A geared motor turns a load platform in both directions through a large ring gear. Design the small gear on the gearbox shaft.

- Ring gear: 132 outer teeth, module 2.5, 20 degrees, 26 mm wide; centre distance 192.5 mm.
- Shaft: 14 mm, with a 5 mm key 18 mm long that stands 2 mm proud. It projects 21.5 mm beyond a shoulder and has an M5 thread in its end for a screw and washer.
- The shoulder is 4.5 mm above the lower edge of the ring's teeth.
- Torque on the shaft: 20 N m rated, 38 N m at the drive's limit, with frequent reversals.
- Greased, indoors, under a cover.
- 500 needed per year.

Centre distance and module leave one tooth count: 2 × 192.5 / 2.5 - 132 = 22. That gives a 6:1 ratio and is enough teeth to avoid undercut at 20 degrees.

The gear is 22 mm wide, 0.5 mm longer than the shaft's projection, so the end washer clamps the gear against the shoulder and not the shaft. It meshes over 21.5 mm of the ring's width.

At 38 N m the tooth force is 38 / 0.0275 = 1,380 N. With a form factor of 0.33 the root sees about 78 MPa. Wear from reversals matters more, since each pinion tooth meets the ring six times per turn of the ring. So it is hobbed from 16MnCr5 and case-hardened, and the bore is ground afterwards to remove distortion.

The teeth are thinned by 0.15 mm for running clearance. The keyway runs right through, so it can be broached. Both mouths of the bore are chamfered 0.5 mm.

CAD program (CadQuery, mm):

```python
"""Pinion."""

import math
import cadquery as cq


def polar(radius, angle):
    return (radius * math.cos(math.radians(angle)), radius * math.sin(math.radians(angle)))


LEAD_IN = 0.5
SHAFT_D = 14
SHAFT_KEY = 5
MODULE = 2.5
PINION_TEETH = 22
BACKLASH = 0.15
PINION_H = 22


def gear_outline(teeth):
    """Involute teeth of 20 degrees, the first on +x."""
    pitch, angle = MODULE * teeth / 2, math.radians(20)
    base, tip, root = pitch * math.cos(angle), pitch + MODULE, pitch - 1.25 * MODULE
    involute = lambda a: math.tan(a) - a
    half = lambda r: math.degrees((math.pi * MODULE / 2 - BACKLASH) / (2 * pitch) + involute(angle) - involute(math.acos(min(base / r, 1))))
    radii = [root + (tip - root) * k / 4 for k in range(5)]
    outline = cq.Workplane("XY").moveTo(*polar(root, -half(root)))
    for k in range(teeth):
        turn = 360 * k / teeth
        outline = (
            outline
            .spline([polar(r, turn - half(r)) for r in radii[1:]], includeCurrent=True)
            .threePointArc(polar(tip, turn), polar(tip, turn + half(tip)))
            .spline([polar(r, turn + half(r)) for r in reversed(radii[:-1])], includeCurrent=True)
            .threePointArc(polar(root, turn + 180 / teeth), polar(root, turn + 360 / teeth - half(root)))
        )
    return outline.close()


KEY_REACH = SHAFT_D / 2 + 2.3

keyway = (
    cq.Workplane("XY")
    .center((KEY_REACH + SHAFT_D / 4) / 2, 0)
    .rect(KEY_REACH - SHAFT_D / 4, SHAFT_KEY)
    .extrude(PINION_H)
)

result = (
    gear_outline(PINION_TEETH)
    .extrude(PINION_H)
    .faces(">Z")
    .workplane(origin=(0, 0, PINION_H))
    .hole(SHAFT_D)
    .edges("%CIRCLE")
    .edges(cq.selectors.RadiusNthSelector(0))
    .chamfer(LEAD_IN)
    .cut(keyway)
)
```
